In our tracked machine the engine's blower must not draw in its own hot air. Design the lower partition between the engine bay and the cold tail. One per machine, 12 a year.

The datum is the middle of the hull's floor at the partition's front face. Steel side walls stand 689 mm to either side. The deck line is 600 mm up, where a separate partition in the removable hood begins. Ballast plates start 17 mm behind the front face.

Six lines pass through, each in a push-in grommet for a 30 mm hole:
- hoses at 500 and 550 mm to the right, 460 mm up
- hoses at 400 and 450 mm to the right, 520 mm up
- battery cables at 330 mm to both sides, 500 mm up

Water that collects in the tail must run forward to the drains. The only load is the blower's suction.

This is a screen, not a bulkhead, so 3 mm S355 sheet is enough, and it welds to the hull's own steel. It leaves 14 mm to the ballast plates behind. One laser cut makes the outline and all the holes, with no bends.

The sheet is 1,378 mm wide, the full width between the side walls. It stops 1 mm below the deck line, so the hood can be lowered with its own partition without the two touching.

Both lower corners are cut off at 20 × 20 mm. Each leaves an opening of 200 mm² at the lowest point, enough for water to drain forward while passing little air.

The six 30 mm holes take the grommets, which narrow the gaps and protect hoses and cables from the cut edge. Their bores are 20 mm and the lines 14 and 16 mm thick, so about 770 mm² stays open in all, some 1% of the area of the blower's 320 mm mouth. Where two holes lie 50 mm apart, 20 mm of sheet remains between them.

The part in build123d (millimetres):

```python
"""Tub baffle. Its lower corners are cut off, so that the tail drains.

Z is measured from the ground, so the hull's floor lies at z = 400. X points to the machine's left, and Y back from the front face."""

from math import radians, sin, tan
from build123d import *

CUT = Mode.SUBTRACT
SIDES = (1, -1)
BELLY_Z, DECK_Z, HULL_X, TUB, TAIL_T = 375, 1000, 705, 16, 25
TUB_X = HULL_X - TUB
BAFFLE_T = 3
GROMMET_HOLE = 30
ANCHOR_WAYS, WINCH_WAYS = [(-500, 860), (-550, 860)], [(-400, 920), (-450, 920)]  # x and z, through the baffles
BATTERY_WAY = (330, 900)


def line_through(points, closed=False):
    """Straight runs from point to point; (u, v, radius) is a rounded corner."""
    spots, corners = [Vector(p[0], p[1]) for p in points], []
    for k, spot in enumerate(spots):
        if len(points[k]) > 2:
            a, b = (spots[k - 1] - spot).normalized(), (spots[(k + 1) % len(spots)] - spot).normalized()
            r, half = points[k][2], radians(a.get_angle(b)) / 2
            corners.append((spot + a * (r / tan(half)), spot + (a + b).normalized() * (r / sin(half) - r), spot + b * (r / tan(half))))
        else:
            corners.append((spot,))
    return joined(corners, closed)


def joined(corners, closed=True):
    edges = []
    for here, following in zip(corners, corners[1:] + [corners[0] if closed else None]):
        edges += [Edge.make_three_point_arc(*here)] if len(here) == 3 else []
        edges += [Edge.make_line(here[-1], following[0])] if following and (Vector(here[-1]) - Vector(following[0])).length > 1e-6 else []
    return Wire(edges)


def upright(wire):
    face = Face(wire)
    return face if face.normal_at().Z > 0 else -face


def shape(points):
    return upright(line_through(points, closed=True))


def holes(d, *centres):
    with Locations(*centres):
        Circle(d / 2, mode=CUT)


def tub_ways():
    return [*ANCHOR_WAYS, *WINCH_WAYS, *[(s * BATTERY_WAY[0], BATTERY_WAY[1]) for s in SIDES]]


foot = BELLY_Z + TAIL_T
half = [(TUB_X - 20, foot), (TUB_X, foot + 20), (TUB_X, DECK_Z - 1)]
with BuildPart() as part:
    with BuildSketch(Plane.XZ):
        add(shape([*half, *[(-x, z) for x, z in half[::-1]]]))
        holes(GROMMET_HOLE, *tub_ways())
    extrude(amount=-BAFFLE_T)

result = part.part
```
